A fuse switch takes 630 A a pole from busbars through flat copper straps. The strap stands off the bar, and this part bridges the gap.

- Strap: 62 mm wide, 4 mm thick, its back 3 mm in front of the bar. It ends 15 mm below the bar's upper edge.
- Bar: 12 to 30 mm wide, always located by its upper edge.
- Clamp: presses the top 8 mm of the bar forward with about 3 kN.
- Opening in the plastic between them: 64 mm wide, from 16 mm below the bar's upper edge to 1 mm above it.
- The joint to the strap is permanent and must carry the full current.
- 60,000 a year, three in each switch.

Only a 3 mm gap has to be filled, so a plain block does it: ETP copper, 62 x 15 x 3 mm, blanked from strip. Pressing a step into the strap instead would put two more bends just where the clamp needs a flat face.

The 15 mm height runs from the strap's end to the bar's upper edge. It covers the whole face of a 12 mm bar and always lies under the clamped 8 mm. On that narrowest bar the contact is 62 x 12 = 744 mm², or 0.85 A/mm².

Three edges lie flush with the strap's sides and end, where laser seams join the two. The block has no holes or bends, so it stays flat for the lap. Foot and strap are both blanked from silvered strip, before welding: the lap stays open along its upper edge, where a plating bath would seep in and later corrode the joint. The cut edges and the seams stay bare copper, which does no harm away from the contact face.

CAD program (CadQuery, mm):

```python
"""Contact foot. Y=0 is the strap's end, 15 mm below the bar's upper edge; Z=0 is the bar's face, and Z points to the strap."""

import cadquery as cq

BAR_HALF = 15
TAIL_Z = 3
STRAP_W = 62

result = cq.Workplane("XY").box(STRAP_W, BAR_HALF, TAIL_Z, centered=(True, False, False))
```
